This is the operating face of a motor drive 107 mm wide (x) and 270 long (y); datum is its near left corner.

M3 screws fix it to a heat sink at x = 77, y = 25, 143, 245. Others come through the case's 1.2 mm left wall at y = 18, 64, 141, 9.5 mm below the face.

Through it show: a display 40.2 x 13 at (35, 36); four 3.5 mm keys at y = 49, 10.5 apart about x = 35; a 10 mm round socket at (13.9, 82); D-subs, posts 25 apart, at x = 13.9, y = 112, 165, 206, 247; terminal strips at x = 62, 16 x 49.5 at y = 91 and 16 x 116 at y = 191. The display board hangs on M3 points at x = 18 and 52, y = 19 and 59.

Five cables arrive from the right and must survive a tug. Their saddles are 22 long, with M3 screws 15 apart. Add two M5 earth points. 100 a year.

The cables settle the outline. Between the terminal strips and the right edge there is too little length for saddles and for the cores to spread. I therefore extend the panel by a shelf, 26 mm out and 126 mm long, with five saddles 25 mm apart along x = 120. A 12 mm lip bent down along its edge stiffens it and gives the cables a rounded edge to cross.

The panel is 1.5 mm DC01, laser cut and bent. A second lip, 14.5 mm deep, hangs inside the case's left wall and holds clinched nuts for the side screws. These nuts sit 5 mm from the lip's free edge, and an M3 clinch nut needs 4.8 mm: a lip 14 mm deep would leave 0.3 mm too little. The display board and the saddles also get clinched fasteners, in 4.2 mm holes.

The openings follow the parts with about half a millimetre to spare each side: 41 x 14 for the display, 4.5 for the keys, and 17 mm wide for the strips. The middle heat-sink screw, at y = 143, lies beside the saddles and takes their pull. Two 5 mm holes near the far end take earth studs.

CAD program (FreeCAD, mm):

```python
"""Drive panel. Its lip hangs inside the case's left wall; a second lip stiffens the clamps' shelf, and rounds its edge.
The origin lies 178 straight below the face's near left corner, at the foot of the drive."""

import FreeCAD as App
import Part
from FreeCAD import Vector
from math import sqrt

CLEAR = {3: 3.4, 4: 4.5, 5: 5.5, 6: 6.6}
DRIVE_W, DRIVE_L, DRIVE_H = 107, 270, 178
CASE_W, CASE_T, PANEL_T, BEND_R = 73, 1.2, 1.5, 1.5
Z_PANEL = DRIVE_H - PANEL_T
PANEL_LIP = 14.5  # leaves 5 from the side screws' clinch nuts to its free edge; they need 4.8
PANEL_LIP_IN = 6
SIDE_SCREWS = [(y, Z_PANEL - 8) for y in (18, 64, 141)]  # case to panel
STUD_HOLE = 5
PANEL_STUD = (32, 260)
BASE_STUD = (95, 258)
SINK_BASE = 8
SINK_EDGE_SCREWS = [(CASE_W + SINK_BASE / 2, y) for y in (25, DRIVE_L - 25)]
PANEL_SCREWS = [*SINK_EDGE_SCREWS, (CASE_W + SINK_BASE / 2, 143)]  # the third takes a pull on the clamps
BOARD_T = 1.6
STRIP_X = 62
TERMINAL_W = 16
TERMINAL_PITCH = 9.5
TERMINALS = {"supply": (91, 5), "motor": (191, 12)}  # middle, poles
SHELF_X, SHELF_Y, SHELF_L, SHELF_LIP = 133, 170, 126, 12
CLAMP_X = 120
CLAMP_PITCH = 25
CLAMP_SPAN = 15
CLAMP_Y = [SHELF_Y + k * CLAMP_PITCH for k in range(-2, 3)]
CLAMP_SCREWS = [(CLAMP_X, y + side * CLAMP_SPAN / 2) for y in CLAMP_Y for side in (-1, 1)]
CONTROL_X = 6
PORT_X = CONTROL_X + BOARD_T + 6.3  # middle of the sockets that stand on the control board
SERIAL_Y, ENCODER_Y, ROUND_Y, ROUND_D = 112, (165, 206, 247), 82, 11
DSUB_HOLE = (11, 31.5)
DISPLAY_AT, DISPLAY_WINDOW = (35, 36), (41, 14)
KEYS, KEY_HOLE = [(DISPLAY_AT[0] + 10.5 * (k - 1.5), 49) for k in range(4)], 4.5
FACE_AT = (35, 39)
FACE_HOLES = [(FACE_AT[0] + x, FACE_AT[1] + y) for x in (-17, 17) for y in (-20, 20)]


def make_fold(corner, thickness, leg_x, leg_z):
    """The section of a right-angled bend in the XZ plane: its outer corner, and its legs' signed lengths."""
    (x, z), sx, sz = corner, 1 if leg_x > 0 else -1, 1 if leg_z > 0 else -1
    outer_r = BEND_R + thickness
    cx, cz = x + sx * outer_r, z + sz * outer_r  # middle of the bend

    def leg(*points):
        return Part.makePolygon([Vector(px, 0, pz) for px, pz in points]).Edges

    def bend(start, end, r):
        middle = Vector(cx - sx * r / sqrt(2), 0, cz - sz * r / sqrt(2))
        return Part.Arc(Vector(start[0], 0, start[1]), middle, Vector(end[0], 0, end[1])).toShape()

    inner_x, inner_z = x + sx * thickness, z + sz * thickness
    edges = [
        *leg((cx, z), (x + leg_x, z), (x + leg_x, inner_z), (cx, inner_z)),
        bend((cx, inner_z), (inner_x, cz), BEND_R),
        *leg((inner_x, cz), (inner_x, z + leg_z), (x, z + leg_z), (x, cz)),
        bend((x, cz), (cx, z), outer_r),
    ]
    return Part.Face(Part.Wire(edges))


LIP_RELIEF = 1.6
CLINCH_HOLE = 4.2


def make_window(x, y, width, length):
    """A block through the panel, centred on (x, y)."""
    return Part.makeBox(width, length, PANEL_T, Vector(x - width / 2, y - length / 2, Z_PANEL))


def make_panel_openings():
    openings = [make_window(*DISPLAY_AT, *DISPLAY_WINDOW)]
    for places, d in ((KEYS, KEY_HOLE), (FACE_HOLES + CLAMP_SCREWS, CLINCH_HOLE), (PANEL_SCREWS, CLEAR[3]), ([(PORT_X, ROUND_Y)], ROUND_D), ([PANEL_STUD, BASE_STUD], STUD_HOLE)):
        for x, y in places:
            openings.append(Part.makeCylinder(d / 2, PANEL_T, Vector(x, y, Z_PANEL)))
    for y in (SERIAL_Y, *ENCODER_Y):
        socket = make_window(PORT_X, y, *DSUB_HOLE)
        openings.append(socket.makeFillet(2, [e for e in socket.Edges if e.BoundBox.ZLength > PANEL_T / 2]))
    for y, poles in TERMINALS.values():
        openings.append(make_window(STRIP_X, y, TERMINAL_W + 1, poles * TERMINAL_PITCH + 3))
    return openings


reach = CASE_T + BEND_R + PANEL_T + 1
notch_y = PANEL_LIP_IN - LIP_RELIEF
panel = Part.makeBox(DRIVE_W, DRIVE_L, PANEL_T, Vector(0, 0, Z_PANEL))
panel = panel.cut(Part.makeBox(reach, DRIVE_L - 2 * notch_y, PANEL_T, Vector(0, notch_y, Z_PANEL)))

lip = make_fold((CASE_T, DRIVE_H), PANEL_T, reach - CASE_T, -PANEL_LIP)
lip = lip.translated(Vector(0, PANEL_LIP_IN, 0)).extrude(Vector(0, DRIVE_L - 2 * PANEL_LIP_IN, 0))
shelf = make_fold((SHELF_X, DRIVE_H), PANEL_T, DRIVE_W - SHELF_X, -SHELF_LIP)
shelf = shelf.translated(Vector(0, SHELF_Y - SHELF_L / 2, 0)).extrude(Vector(0, SHELF_L, 0))
panel = panel.multiFuse([lip, shelf]).removeSplitter()

side_holes = [Part.makeCylinder(CLINCH_HOLE / 2, PANEL_T, Vector(CASE_T, y, z), Vector(1, 0, 0)) for y, z in SIDE_SCREWS]
panel = panel.cut(make_panel_openings() + side_holes)

result = panel
Part.show(result)
```
